A toy single-seat race car that also flies needs a driver's helmet in its open cockpit. It sits on the flat cockpit floor of an ABS body, over a round spigot 14.9 mm in diameter and 1.5 mm high. A key 1.6 mm wide and equally high runs back from the spigot to 8.55 mm from its axis, and sets which way the driver looks. At floor level the cockpit's sides are about 9.8 mm from that axis and the headrest 9.3 mm behind it. The headrest rises about 12 mm above the floor, and the helmet should show over it. It must stay on through indoor crashes and weigh as little as possible. We need 100,000 a year.

The helmet only has to look right, stay put and weigh little, so it is a hollow ABS moulding, cemented to the spigot. ABS bonds well to the ABS body.

The outside is a dome of 8.6 mm radius on a nearly straight neck. It stands 15 mm high, about 3 mm over the headrest, and leaves 0.8 mm to it at the floor. The crown is 0.9 mm thick. The widest line of the dome is the parting line, and the inside narrows upward so that the core pulls out through the neck.

The bore is 15.1 mm, which leaves 0.1 mm all round the spigot for cement. A slot 1.9 mm wide at the back takes the key, so the helmet can't be glued on askew. A raised visor and brow run 160 degrees round the front and stand up to 0.3 mm proud, enough to read as a visor without a second part.

CAD program (CadQuery, mm):

```python
"""Helmet. The origin is the dome's centre, on the spigot's axis and 6.4 above the cockpit floor; the driver looks toward -y.
PIT_Z[0] and HELMET_Z are the heights of that floor and of the dome's centre in the car."""

import math
import cadquery as cq

SHELL_WALL = 0.9
GAP = 0.15                                         # between mouldings that nest
PIT_Z = (37.4, 53)
HELMET_Z = 43.8
HELMET_R = 8.6
HELMET_BORE = 15.1
VISOR_TOP, VISOR_ANGLE = 0.4, 160
SPIGOT_H, KEY_W = 1.5, 1.6                         # the helmet's seat

foot, bore = PIT_Z[0] - HELMET_Z, HELMET_BORE / 2
crown, crown_mid = [(HELMET_R * math.cos(math.radians(a)), HELMET_R * math.sin(math.radians(a))) for a in (88, 44)]

helmet = (
    cq.Workplane("XZ")
    .moveTo(HELMET_R, 0)
    .lineTo(HELMET_R - 0.1, foot)
    .lineTo(bore + 0.15, foot)
    .lineTo(bore, foot + 0.15)
    .lineTo(bore, foot + SPIGOT_H + 0.2)
    .lineTo(bore - 0.08, 0.2)
    .radiusArc((0.6, HELMET_R - SHELL_WALL), -bore)
    .lineTo(0, HELMET_R - SHELL_WALL)
    .lineTo(0, crown[1])
    .lineTo(*crown)
    .threePointArc(crown_mid, (HELMET_R, 0))
    .close()
    .revolve(360, (0, 0, 0), (0, 1, 0))
)

visor = (      # visor and brow
    cq.Workplane("XZ")
    .polyline([(7.8, VISOR_TOP + 1.6), (8.66, VISOR_TOP + 1.2), (8.7, VISOR_TOP), (8.88, VISOR_TOP - 0.1), (8.9, 0), (8.8, -2.5), (8.55, -5), (7.8, -5.4)])
    .close()
    .revolve(VISOR_ANGLE, (0, 0, 0), (0, 1, 0))
    .rotate((0, 0, 0), (0, 0, 1), -90 - VISOR_ANGLE / 2)
)

keyway = cq.Workplane("XY").box(KEY_W + 2 * GAP, 4, 2 * SPIGOT_H + 0.4).translate((0, bore, foot))

result = helmet.union(visor).cut(keyway)
```
